A robot's shoulder joint is open on its outer side, where plugs are joined and loops of wire move. It needs a removable lid. 600 are needed a year.

Datum: the joint's axis on the milled seat, with x along the arm.

- The seat is a round head 182 mm across that narrows to a tail 124 mm wide. Beyond x 127 the casting rises above the seat.
- M4 threads at (−77, ±32), (−28, ±78), (44, ±70) and (118, ±38), tightened to 1 N m.
- Plugs and wires stand up to 32 mm above the seat within 40 mm of the axis.
- The lid is on show and gets knocked by people and parts. It meets dust and oil mist, and no screw head may catch on anything.

The lid has to clear 32 mm of wiring, survive knocks and leave nothing to snag. I mould it in ABS, which is tough and takes paint. At 600 a year a simple two-part tool is enough, so the shape has no undercuts.

The outline follows the seat 1 mm inside its edge: 180 mm across the head, 122 mm at the tail, ending at x 126 before the casting rises. The rim lies on a film of silicone liquid gasket, which keeps out dust and oil mist. The wall is 3 mm, thinning to 2.6 mm round the screw bays and under the shallow round flat on the crown. The dome is 39 mm high, which leaves 36 mm inside, and a sloping facet brings the tail down to 14 mm.

Each screw sits in a bay that opens upward and outward, with 1.5° of taper so that the tool draws. The bay's floor is 4 mm thick. Its 5.92 mm hole takes a pressed 6 mm steel sleeve, so the screw clamps steel and the ABS does not creep under it.

The part in CadQuery (millimetres):

```python
"""Shoulder cover."""

import math
import cadquery as cq

PLASTIC_GRIP = 0.04
COVER_WALL = 3
COVER_FLOOR = 4
COVER_RECESS = 5
COVER_CREASE = 8
SLEEVE_R = 3
CROWN_SPOT = (25, 0.4)  # radius and depth of the round flat on a shoulder dome


def both_sides(*spots):
    """Spots and their mirror images across X."""
    return [(x, side * y) for x, y in spots for side in ((1, -1) if y else (1,))]


HEAD, HALF, BLEND = 90, 61, 45
END, CORNER = 126, 20
HEIGHT, SAG, CROWN = 41, 6, 2
FACET, TAIL = (44, 39), 14
SCREWS = both_sides((-77, 32), (-28, 78), (44, 70), (118, 38))


def flare_end(head, half, blend):
    """Where the hollow arc from a round head meets a straight tail."""
    return math.sqrt((head + blend) ** 2 - (half + blend) ** 2)


def keyhole_width(x, head, half, blend):
    end = flare_end(head, half, blend)
    if x <= end * head / (head + blend):
        return math.sqrt(head ** 2 - x ** 2)
    return half + blend - math.sqrt(blend ** 2 - max(end - x, 0) ** 2)


def dome(inset):
    """A cover's outer body, or with an inset the room under it."""
    head, half, blend = HEAD - inset, HALF - inset, BLEND + inset

    def flank(x, side):
        width = side * keyhole_width(x, head, half, blend)
        height = HEIGHT - inset - SAG * math.sin(math.pi / 2 * x / END) ** 2
        return cq.Edge.makeBezier([
            cq.Vector(x, width, 0),
            cq.Vector(x, width - side * 0.06 * height, 0.56 * height),
            cq.Vector(x, 0.54 * width, height),
            cq.Vector(x, 0, height),
        ])

    def arch(x):
        left, right = flank(x, 1), flank(x, -1)
        return cq.Wire.assembleEdges([left, right, cq.Edge.makeLine(right.startPoint(), left.startPoint())])

    def tail_cut(z):
        end, corner = END - inset - 0.07 * z, CORNER - inset
        near, far = end - corner, end + corner
        far = near + 2 * CORNER + 10
        r, side = corner - 0.5, half + 1
        return (
            cq.Workplane("XY", origin=(0, 0, z))
            .moveTo(near, side)
            .lineTo(end - r, side)
            .tangentArcPoint((end, side - r), relative=False)
            .lineTo(end, r - side)
            .tangentArcPoint((end - r, -side), relative=False)
            .lineTo(near, -side)
            .lineTo(near, -head)
            .lineTo(far, -head)
            .lineTo(far, head)
            .lineTo(near, head)
            .close()
            .val()
        )

    count = round(END / 5)
    tail = cq.Solid.makeLoft([arch((END + 2) * k / count) for k in range(count + 1)])

    first, centre = flank(0, 1), cq.Vector(0, 0, 0)
    profile = cq.Wire.assembleEdges([
        first,
        cq.Edge.makeLine(first.endPoint(), centre),
        cq.Edge.makeLine(centre, first.startPoint()),
    ])
    round_head = cq.Solid.revolve(cq.Face.makeFromWires(profile), 180, centre, cq.Vector(0, 0, 1))
    body = cq.Workplane(obj=tail).union(cq.Workplane(obj=round_head))

    fall = cq.Vector(FACET[1] - TAIL, 0, END - FACET[0]).normalized()
    above_facet = (
        cq.Workplane(cq.Plane(origin=(END, 0, TAIL), xDir=(0, 1, 0), normal=fall.toTuple()))
        .workplane(offset=-inset)
        .rect(600, 600)
        .extrude(100)
    )
    body = (
        body.cut(above_facet)
        .faces(cq.selectors.DirectionSelector(fall))
        .edges()
        .filter(lambda e: e.Center().x < END)
        .fillet(COVER_CREASE - inset)
    )
    body = body.cut(cq.Workplane("XY", origin=(0, 0, HEIGHT - CROWN - inset)).rect(600, 600).extrude(100))

    # The tail's end and its round corners lean in by the draft
    return body.cut(cq.Workplane(obj=cq.Solid.makeLoft([tail_cut(-1), tail_cut(HEIGHT)], True)))


def screw_bays(radius, z, taper):
    """A round-ended bay from each screw out through the nearest edge of a cover."""
    top = radius + HEIGHT * math.tan(math.radians(taper))
    bay = (
        cq.Workplane("XY", origin=(10, 0, z))
        .slot2D(20 + 2 * radius, 2 * radius)
        .workplane(offset=HEIGHT)
        .slot2D(20 + 2 * top, 2 * top)
        .loft(ruled=True)
    )
    flare, bays = flare_end(HEAD, HALF, BLEND), []
    for x, y in SCREWS:
        # Radially out of the head, straight out of the tail's end
        out = (x, y) if x < 0.7 * flare else (1, 0)
        angle = math.degrees(math.atan2(out[1], out[0]))
        bays.append(bay.rotate((0, 0, 0), (0, 0, 1), angle).translate((x, y, 0)))
    return bays


def cover_outside():
    body = dome(0)
    for bay in screw_bays(COVER_RECESS, COVER_FLOOR, 1.5):
        body = body.cut(bay)
    pins = (
        cq.Workplane("XY", origin=(0, 0, -1))
        .pushPoints(SCREWS)
        .circle(SLEEVE_R - PLASTIC_GRIP)
        .extrude(COVER_FLOOR + 2)
    )
    radius, depth = CROWN_SPOT
    spot = (
        cq.Workplane("XZ", origin=(0, 0, HEIGHT - CROWN))
        .polyline([(0, -depth), (radius - depth, -depth), (radius + 1, 1), (0, 1)])
        .close()
        .revolve(360, (0, 0), (0, 1))
    )
    return body.cut(pins).cut(spot)


def cover_room():
    body = dome(COVER_WALL)
    for bay in screw_bays(COVER_RECESS + COVER_WALL - 0.5, -1, 1.5):
        body = body.cut(bay)
    return body


result = cover_outside().cut(cover_room())
```
